- Bracket that carries a removable glass plate across the middle of a balance's chamber, from the back wall alone.
- Datum: the wall's face at the height of the plate's underside.
- Wall: M3 threads 26 mm below the datum, 28 mm to each side of the middle.
- Glass plate: 170.8 x 154 mm, rear edge 3.5 mm from the wall. With its edge parts it weighs 2.6 N, centred 80.5 mm out. It has an 8 mm hole 15.5 mm from the wall, through which an M4 thumb screw reaches 3 mm below the glass.
- Worst load: a 2.2 N vessel set down 144.5 mm from the wall.
- Users take the plate out without tools; the bracket stays.
- Beneath, vessels up to 80 mm tall stand on a pan 134 mm below the datum.
- Spills, water and 70% ethanol reach it.
- 3,000 a year.

The plate hangs far out from one wall, so the bracket must reach well forward yet stay thin above the vessels. One piece of 2 mm 304 stainless, laser-cut and bent, does this and stands wiping.

- **Reach:** a 76 mm disc ends 102.5 mm from the wall, beyond the plate's centre of mass, so the plate lies safely before it is screwed down.
- **Nut hole:** a vessel at the front would tip a loose plate. A 5.4 mm hole takes a clinched M4 nut for the thumb screw, which then holds the back down. The nut stays below the top face, so the glass lies flat.
- **Legs:** two, 18 mm wide, turn down the wall to the screws. Plate and vessel give 2.6 x 79.5 + 2.2 x 143.5 = 522 N mm. Beside the 3.4 mm screw slots, two strips of 14.6 x 2 mm see about 27 MPa, far below yield. The weakest place is the 5 mm web between each leg and the opening in front of it, which is twisted. Even if one end of the web took a leg's whole 261 N mm, it would see 261 / (0.258 x 5 x 2²) = 51 MPa in shear, under half of what 304 yields at.

The disc also has a 10 mm middle hole and three pairs of arc slots, and there are two rectangular openings near the legs.

The part in build123d (millimetres):

```python
"""Stage. The brief's datum lies at y = CHAMBER_Y, z = PLATE_Z; y runs toward the wall, z up."""

from math import copysign
from build123d import *

M3 = 3
M4 = 4
M8 = 8
CLEAR_M3 = 3.4
PITCH = {M3: 0.5, M4: 0.7, M8: 1.25}
CHAMBER_Y = 164.5
PLATE_Z = 184
PLATE_KNOB = (0, 149)
STAGE_T, STAGE_Y, STAGE_R, STAGE_X, STAGE_SLOTS = 2, 100, 38, 46, (12, 20, 28)
STAGE_SCREWS, LEG_W, LEG_Z = [(28, 158), (-28, 158)], 18, 150
NUT_HOLE = 5.4
ADD = Mode.ADD
CUT = Mode.SUBTRACT
DRILL = "drill"
TAP = "tap"


def level(z):
    return Plane.XY.offset(z)


def across(y):
    """Sketches in x and z; depth runs toward the front."""
    return Plane.XZ.offset(-y)


def side(x):
    return Plane.YZ.offset(x)


def both(half):
    """The symmetric outline of a right half."""
    return half + [(-u, *rest) for u, *rest in reversed(half)]


def outline(corners, inset=0):
    """A sketch through corners (u, v) or (u, v, radius)."""
    with BuildSketch() as sketch:
        with BuildLine():
            Polyline(*[c[:2] for c in corners], close=True)
        make_face()
        for u, v, r in (c for c in corners if len(c) == 3 and c[2]):
            fillet(sketch.vertices().sort_by_distance((u, v, 0))[0], r)
        if inset:
            offset(amount=-inset, kind=Kind.INTERSECTION)
    return sketch.sketch


def pad(plane, shape, depth, draft=0, mode=ADD):
    """Extrudes corners or a sketch from a plane; the draft narrows it on its way."""
    for face in (outline(shape) if isinstance(shape, list) else shape).faces():
        solid = Solid.extrude(face, (0, 0, depth))
        if draft:
            flanks = solid.faces().filter_by(Plane.XY, reverse=True)
            solid = solid.draft(flanks, Plane.XY, draft if depth > 0 else -draft)
        add(plane * solid, mode=mode)


def bosses(plane, places, d, depth, draft=0, mode=ADD):
    with BuildSketch() as circles:
        with Locations(*places):
            Circle(d / 2)
    pad(plane, circles.sketch, depth, draft, mode)


def holes(plane, places, d, depth, draft=0):
    bosses(plane, places, d, depth, draft, CUT)


def bent(path, t, r):
    """The section of sheet t thick along a middle line, with inside radius r."""
    points = [Vector(p) for p in path]
    ways = [(b - a).normalized() for a, b in zip(points, points[1:])]
    left, right = [], []
    for p, a, b in zip(points, ways[:1] + ways, ways + ways[-1:]):
        mitre = (a + b).rotate(Axis.Z, 90) * (t / 2 / (1 + a.dot(b)))
        turn = a.cross(b).Z
        radii = (0, 0) if a == b else (r, r + t) if turn > 0 else (r + t, r)
        left.append(((p + mitre).X, (p + mitre).Y, radii[0]))
        right.append(((p - mitre).X, (p - mitre).Y, radii[1]))
    return left + right[::-1]


STAGE_HOLES = [(DRILL, level(PLATE_Z), [PLATE_KNOB], NUT_HOLE, -4)]


def stage_blank():
    under, root, back = PLATE_Z - STAGE_T, CHAMBER_Y - 6, CHAMBER_Y - STAGE_T / 2
    leg = bent([(root - 2, under + STAGE_T / 2), (back, under + STAGE_T / 2), (back, LEG_Z)], STAGE_T, STAGE_T)
    with BuildSketch() as top:
        add(outline(both([(STAGE_R, STAGE_Y), (STAGE_X, root, 2)])))
        with Locations((0, STAGE_Y)):
            Circle(STAGE_R)
            Circle(5, mode=CUT)
        for k, r in enumerate(STAGE_SLOTS):
            for start in (15, 195):
                with BuildLine(mode=Mode.PRIVATE):
                    arc = CenterArc((0, STAGE_Y), r, start + 90 * k, 150)
                SlotArc(arc, 4, mode=CUT)
        with Locations(*[(x, root - 14) for x, _ in STAGE_SCREWS]):
            RectangleRounded(LEG_W, 18, 1, mode=CUT)
    with BuildPart() as stage:
        pad(level(under), top.sketch, STAGE_T)
        for x, z in STAGE_SCREWS:
            pad(side(x - LEG_W / 2), leg, LEG_W)
            with BuildSketch(across(CHAMBER_Y)):
                with Locations((x, z + 7)):
                    SlotCenterToCenter(14, CLEAR_M3, rotation=90)
            extrude(amount=STAGE_T, mode=CUT)
    return stage.part


blank = stage_blank()
table = STAGE_HOLES

with BuildPart() as piece:
    add(blank)
    for kind, plane, places, d, depth in table:
        holes(plane, places, d, depth)
        if kind == TAP:
            holes(plane, places, d - PITCH[d], depth + copysign(3 * PITCH[d], depth))

result = piece.part
```
